This housing roofs the right wheel bay of a robot vacuum and holds down the sprung wheel arm. Datum: robot centre, x right, y forward, heights up from the pivot. Right is as seen from below, with the robot on its back.

- It stands at height 0 on a 2 mm collar, inside corners (96, −40.5) (118, −40.5) (118, −24) (132.5, −24) (135.5, −20) (135.5, 55) (131, 61.4) (77, 61.4) (77, 31) (96, 31).
- Chassis cones, 4.7 wide, 1.2 high, with screw holes: (109, −47) (89, 25) (141.5, 5).
- Pivot, y 46: 27.4 sleeve, x 111.5–116.5; 8 mm trunnion, x 135.3–138. Load 12 N up, 22 rearward.
- Motor: 24.4 across, x 79–117; its six wires leave at the top, at x 83.6.
- Tyre: 65 by 18, x 97.5–115.5; axle 52.8 behind the pivot, rising to 4.5. Lid: 40.5.
- The arm's lever, 6 wide, x 123.5–132.4, stops at 15° rearward and 15.7° forward.
- Spring: 11 N, rear hook at x 124.8, y −16.2, height 34.4.
- Wheel-drop switch: 2 mm holes, 6.5 apart, centred (127.5, 29.2).

I join three rooms in one ABS moulding with 1.8 mm walls: an arch over the tyre, a tunnel for the arm and a hood over the motor. The arch clears the tyre by 1.3 mm. Its top comes to 4.5 + 32.5 + 1.3 + 1.8 = 40.1 mm, just under the lid.

The pivot is held from above by a saddle of 13.9 mm radius over the sleeve and by an 8.4 mm seat for the trunnion, open downward so that the housing drops over the arm.

The lever passes through the roof, so the ends of its slot, 19.2 mm apart, serve as the two stops.

The spring's eyelet stands on a web with a buttress, since the pull acts well above the roof. A window below it lets the mould form its underside without a slide.

Three ears, 3.2 mm thick, have conical sockets that centre the housing on the chassis. Two 1.85 mm pegs carry the switch.

The model, in build123d:

```python
"""Right wheel housing. It lies on its back: z = 0 is the lid's outer face, the pivot is at z = 48, and z grows toward the floor."""

from functools import cache
from math import atan2, cos, degrees, hypot, radians, sin, tan
from build123d import *

CUT = Mode.SUBTRACT
KEEP = Mode.INTERSECT
ASIDE = Mode.PRIVATE


def polar(r, angle, about=(0, 0)):
    return about[0] + r * cos(radians(angle)), about[1] + r * sin(radians(angle))


def bearing(a, b):
    return degrees(atan2(b[1] - a[1], b[0] - a[0]))


PLATE = 2
THIN = 1.8
DRAFT, LEAST_DRAFT, SHUT_OFF = 1, 0.6, 3  # the last where cavity and core shut on each other
PLAY = 0.2
CLEAR_D = 2.4
PINION, WHEEL_36, PINION_OUT, WHEEL_OUT = (0.5, 12, 0.3), (0.5, 36, -0.3), (0.8, 12, 0.3), (0.8, 30, -0.3)


def centres(a, b):
    return a[0] * (a[1] + b[1]) / 2


PIVOT_Y, PIVOT_Z, ARM_X = 46, 48, 116.5
STAGE = centres(PINION, WHEEL_36)
ARM_L = 3 * STAGE + centres(PINION_OUT, WHEEL_OUT)
ARM_DROP, ARM_SWING = 25.8, 30.7
TYRE_D = 65
ARM_W = 16.3
ARM_SPLIT = 7
SLEEVE_D, TRUNNION_D, SADDLE_X = 27.4, 8, (113.2, 116.2)
HOOK_L, HOOK_W, HOOK_LEAN, HOOK_T = 36, 6, 15, 2.6  # the arm's spring lever
EYELET_D, EYELET_HOLE, EYELET_LEAD, EYELET_T = 4.4, 2, 1.5, 2.4  # for the spring's hooks
ROOF_Z, ANCHOR_Y, DROP_SWITCH = 24.5, -17.2, (127.5, 29.2)
WHEEL_ROOM = [(96, -40.5, 2), (118, -40.5, 2), (118, -24), (132.5, -24), (135.5, -20), (135.5, 55), (131, 61.4), (77, 61.4, 3), (77, 31, 2), (96, 31)]
HOUSING_SCREWS, SPIGOT_D, SPIGOT_H, SPIGOT_DRAFT = [(109, -47), (89, 25), (141.5, 5)], 4.7, 1.2, 20


def outline(points):
    """A polygon; a third number rounds that corner."""
    with BuildSketch() as sketch:
        turning = sum(a[0] * b[1] - a[1] * b[0] for a, b in zip(points, [*points[1:], points[0]]))
        Polygon(*[p[:2] for p in (points if turning > 0 else points[::-1])], align=None)
        for x, y, r in (p for p in points if len(p) > 2):
            fillet(sketch.vertices().sort_by_distance((x, y, 0))[0], r)
    return sketch.sketch


def rect(x0, x1, y0, y1, r=0):
    return outline([(x, y, r) if r else (x, y) for x, y in ((x0, y0), (x1, y0), (x1, y1), (x0, y1))])


def oblong(w, h, r=0, at=(0, 0), angle=0):
    return Pos(*at) * Rot(Z=angle) * rect(-w / 2, w / 2, -h / 2, h / 2, r)


def discs(d, *places):
    with BuildSketch() as sketch:
        with Locations(*(places or [(0, 0)])):
            Circle(d / 2)
    return sketch.sketch


def slot(a, b, width):
    with BuildSketch() as sketch:
        with Locations(((a[0] + b[0]) / 2, (a[1] + b[1]) / 2)):
            SlotCenterToCenter(hypot(b[0] - a[0], b[1] - a[1]), width, rotation=bearing(a, b))
    return sketch.sketch


def grown(profile, by):
    with BuildSketch() as sketch:
        add(profile)
        offset(amount=by, kind=Kind.INTERSECTION)
    return sketch.sketch


def drafted(profile, z0, z1, draft=DRAFT, on=Plane.XY):
    """The profile has its size at z0 and narrows toward z1."""
    solids = []
    for face in profile.faces():
        face = face if face.normal_at().Z > 0 else -face
        solid = extrude(face, abs(z1 - z0), mode=ASIDE).solid()
        if draft:
            solid = solid.draft([f for f in solid.faces() if abs(f.normal_at().Z) < 0.5], Plane.XY, draft)
        solids.append((solid if z1 > z0 else solid.mirror(Plane.XY)).moved(on.offset(z0).location))
    return solids[0] if len(solids) == 1 else Part(solids)


def pad(profile, z0, z1, draft=DRAFT, on=Plane.XY):
    add(drafted(profile, z0, z1, draft, on))


def pocket(profile, z0, z1, draft=DRAFT, on=Plane.XY):
    add(drafted(profile, z0, z1, draft, on), mode=CUT)


def bore(d, places, z0, z1, on=Plane.XY):
    pocket(discs(d, *places), z0, z1, 0, on)


def corners(shape, inside=True, where=lambda middle: True):
    """The edges at which a shape turns by over 30 degrees, inward or outward, and whose middle lies where asked."""
    seen, sharp = {}, []
    for face in shape.faces():
        for edge in face.edges():
            middle = edge @ 0.5
            normal = face.normal_at(middle)
            if edge in seen and normal.cross(edge % 0.5).dot(seen[edge]) * (1 if inside else -1) > 0.5 and where(middle):
                sharp.append(edge)
            seen[edge] = normal
    return sharp


def cove(part, radius, where=lambda middle: True):
    """Rounds the inside corners of the part as far as it is built."""
    fillet(corners(part.part, True, where), radius)


def eased(room, radius, where=lambda middle: True):
    """A room with its edges rounded, so that the walls round it meet in coves."""
    return room.solid().fillet(radius, corners(room, False, where))


def level(*heights):
    return lambda middle: any(abs(middle.Z - z) < 0.01 for z in heights)


ALONG_X = Plane.YZ  # sketches in y and z


def hook_y(z, lean):
    """Where the leading edge of the arm's spring lever crosses a height."""
    way = 1 if lean > 0 else -1
    return PIVOT_Y - (PIVOT_Z - z) * tan(radians(lean)) - way * HOOK_W / 2 / cos(radians(lean))


HOOK_X = ARM_X + ARM_SPLIT + HOOK_T / 2
HOOK_Y, HOOK_Z = polar(EYELET_LEAD, 180 - HOOK_LEAN, polar(HOOK_L, -90 - HOOK_LEAN, (PIVOT_Y, PIVOT_Z)))
EAR_Z = PIVOT_Z - SPIGOT_H - PLATE


def anchor_window():
    """Through it a tapered finger of the core forms the underside of the spring's eyelet."""
    heights = ROOF_Z + 3, HOOK_Z + EYELET_T / 2
    finger = drafted(oblong(EYELET_D + 1.8, 2 * EYELET_D + 1.8, 0, (HOOK_X, ANCHOR_Y - EYELET_D / 2)), *heights, SHUT_OFF)
    return finger & drafted(rect(110, 140, ANCHOR_Y - 3.3, 0), *heights, LEAST_DRAFT)


def housing_form(grow, z_mouth):
    """Wheel arch, arm tunnel and motor hood, as the room inside or grown by a wall."""
    plan = grown(outline(WHEEL_ROOM), grow) if grow else outline(WHEEL_ROOM)
    raised_y, raised_z = polar(ARM_L, 180 - ARM_DROP + ARM_SWING, (PIVOT_Y, PIVOT_Z))
    r = TYRE_D / 2 + 1.3 + grow
    with BuildPart() as part:
        pad(discs(2 * r, (raised_y, raised_z)) + outline([(raised_y + way * (r + more), z) for way, more, z in ((-1, 0, raised_z), (1, 0, raised_z), (1, 0.2, 50), (-1, 0.2, 50))]), 90, 125, 0, ALONG_X)
        add(drafted(rect(WHEEL_ROOM[0][0] - grow, WHEEL_ROOM[1][0] + grow, -60, 60), z_mouth, 0, LEAST_DRAFT), mode=KEEP)
        if not grow:
            fillet(corners(part.part, False, lambda p: p.Z < z_mouth), THIN / 2)
        add(drafted(plan, z_mouth, 0, LEAST_DRAFT), mode=KEEP)
        for reach, roof in ((rect(115.6 - grow, 145, -24 - grow, 70), ROOF_Z + THIN - grow), (rect(70, 120, 20, 70), 33 - grow)):
            room = drafted(reach & plan, z_mouth, roof, LEAST_DRAFT)
            add(room if grow else eased(room, THIN / 2, level(roof)))
    return part.part


@cache
def make_wheel_housing_right():
    sx, sy = DROP_SWITCH
    with BuildPart() as part:
        add(housing_form(THIN, PIVOT_Z))
        cove(part, THIN / 2)
        for at, root in zip(HOUSING_SCREWS, ((109, -40), (89, 31), (136, 5))):
            pad(slot(at, root, 7.5), PIVOT_Z, EAR_Z)
        add(housing_form(0, PIVOT_Z), mode=CUT)
        pad(rect(SADDLE_X[0], SADDLE_X[1] - 0.2, 30.5, 62), 32.5, PIVOT_Z - 6)
        pad(rect(SADDLE_X[1] - 1.4, SADDLE_X[1], 30.2, 62), ROOF_Z + 1, 33)
        bore(SLEEVE_D + 2 * PLAY, [(PIVOT_Y, PIVOT_Z)], SADDLE_X[0] - 1, SADDLE_X[1] + 1, ALONG_X)
        lead_in = outline([polar(TRUNNION_D / 2 + PLAY, a, (PIVOT_Y, PIVOT_Z)) for a in (-20, 200)] + [(PIVOT_Y - 5, PIVOT_Z + 1), (PIVOT_Y + 5, PIVOT_Z + 1)])
        pocket(discs(TRUNNION_D + 2 * PLAY, (PIVOT_Y, PIVOT_Z)) + lead_in, 134, 140, 0, ALONG_X)
        ends = hook_y(ROOF_Z, HOOK_LEAN) - 0.02, hook_y(ROOF_Z, HOOK_LEAN - ARM_SWING) + 0.02  # the arm's two stops
        pocket(rect(ARM_X + ARM_SPLIT - 0.6, ARM_X + ARM_W + 0.3, *ends), ROOF_Z - 1, ROOF_Z + 3, 0)
        pocket(rect(ARM_X + ARM_SPLIT - 0.6, ARM_X + ARM_SPLIT + HOOK_T + 0.4, ends[0] - 1, ends[0] + 1), ROOF_Z - 1, ROOF_Z + 3, 0)  # passes the lever's eyelet
        y, top = ANCHOR_Y - 2.8, HOOK_Z - EYELET_T / 2  # the spring's anchor: a web on the wheel arch with a buttress and an eyelet
        pad(rect(119, HOOK_X + 6, y - 2.6, y) + rect(HOOK_X + 4, HOOK_X + 6, y - 1, y + 14), ROOF_Z + 0.5, top, LEAST_DRAFT)
        pad(slot((HOOK_X, y), (HOOK_X, ANCHOR_Y), EYELET_D), top + EYELET_T, top, 0)
        add(anchor_window(), mode=CUT)
        bore(EYELET_HOLE, [(HOOK_X, ANCHOR_Y)], top, top + EYELET_T)
        pad(discs(1.85, (sx - 3.25, sy), (sx + 3.25, sy)), ROOF_Z + 0.5, ROOF_Z - 5, 0)
        pocket(discs(SPIGOT_D + 0.1, *HOUSING_SCREWS), PIVOT_Z, PIVOT_Z - SPIGOT_H, SPIGOT_DRAFT)
        bore(CLEAR_D, HOUSING_SCREWS, EAR_Z, PIVOT_Z)
        pocket(oblong(6, 15, 2, (83, PIVOT_Y)), 30, 34, 0)  # for the motor's lead
    return part.part


result = make_wheel_housing_right()
```
